- Shows a robot's state at its tool end, as a band of light seen from every side.
- It fills a groove between two aluminium parts. Datum: the groove's upper face. The lower face is 6 mm below, the inner wall is 75 mm across, and the parts beside it are 80 mm across.
- Light comes from LEDs inside, through eight windows in the inner wall, 8 mm wide and 45° apart, from the upper face to 5 mm down.
- Dust and splashes must not get through those windows (IP54).
- The two parts are screwed together over it.
- Shop air up to 40 °C, oil mist, wiping.
- 1,000 a year.

Eight separate windows have to look like one band, and the same piece has to seal them. Opal silicone is soft enough to act as a gasket, and it scatters the light, but not far enough to join the windows. Between two windows lie 21 mm of blank wall, and a ring 2.2 mm thick right on them would spread the light by little more than its own thickness: eight patches would show, with some 17 mm of dark between them. So the light comes from all round: an LED strip, at most 5 mm wide and 2 mm thick, with its LEDs 3 mm apart or less, also where its ends meet, goes round the inner wall and is fed through one window. An LED shines some 60° to each side, so over the 1 mm of air between strip and ring its light widens by 3.5 mm: neighbours overlap before the silicone blends them.

The strip is asked of the designer of the electronics. Between the inner wall and an outside of 80 mm there are only 2.5 mm for strip and ring, so the designers of the two aluminium parts are asked to make them 86 mm across at the groove. Below it the lower part can taper back to 80 mm, with the spot faces of its button and socket cut through the taper. The ring is drawn for these changes and does not fit without them.

The ring is moulded 6.8 mm high for a 6 mm groove. When the two parts are screwed together they squeeze it by 0.8 mm, or 12 %, so both its faces seal above and below the windows. It needs no glue or screws.

The bore is 81 mm, to clear the strip. At the lower end a lip 0.8 mm high reaches in to 75 mm, to sit on the inner wall and keep the ring centred; above it the groove has 5.2 mm left for the strip. The strip is glued on first, flush with the wall's upper edge, and the lip stretches by 5 % to pass over it. The outside is 85.6 mm, 0.2 mm a side behind the neighbours, because squeezed silicone bulges outward. The lip would catch a core drawn out downward, so the core leaves upward: toward the top the bore widens by 0.1 mm a side, and the outside narrows by as much. That makes the wall 2.3 mm thick at the lip and 2.1 mm at the top.

The part in build123d (millimetres):

```python
"""Light ring. z runs up from its lower face, which lies on the groove's lower face; the datum, the groove's upper face, is at z = 6."""

import math
from functools import cache
from build123d import *

TOOL_D = 86  # of the two aluminium parts at the groove
LIGHT = 6
LIGHT_SEAT = 75
LIGHT_BORE, LIGHT_LIP = 81, 0.8  # room for the LED strip on the inner wall; height of the lip under it
LIGHT_SQUEEZE = 0.8  # of the light ring between the two aluminium parts


def broken(corners):
    """A closed outline of (r, z); a third number chamfers that corner."""
    points = []
    for before, (r, z, *size), after in zip(corners[-1:] + corners, corners, corners[1:] + corners[:1]):
        for other in (before, after) if size else ():
            share = size[0] / math.dist((r, z), other[:2])
            points.append((r + (other[0] - r) * share, z + (other[1] - z) * share))
        points += [] if size else [(r, z)]
    return points


def section(corners):
    """The sketch of a turned outline."""
    with BuildSketch(Plane.XZ) as sketch:
        with BuildLine():
            Polyline(broken(corners), close=True)
        make_face()
    return sketch.sketch


def turned(corners):
    with BuildPart() as part:
        revolve(section(corners), Axis.Z)
    return part.part


def light_ring_outline():
    """The lip sits on the inner wall. Above it the bore widens, so that the mould's core leaves upward"""
    seat, inside, outside, height = LIGHT_SEAT / 2, LIGHT_BORE / 2, TOOL_D / 2 - 0.2, LIGHT + LIGHT_SQUEEZE
    return [(seat, 0), (outside, 0), (outside - 0.1, height), (inside + 0.1, height), (inside, LIGHT_LIP), (seat, LIGHT_LIP)]


@cache
def make_light_ring():
    """Opal silicone, drawn at its free height: it spreads the light and seals the windows."""
    return turned(light_ring_outline())


result = make_light_ring()
```
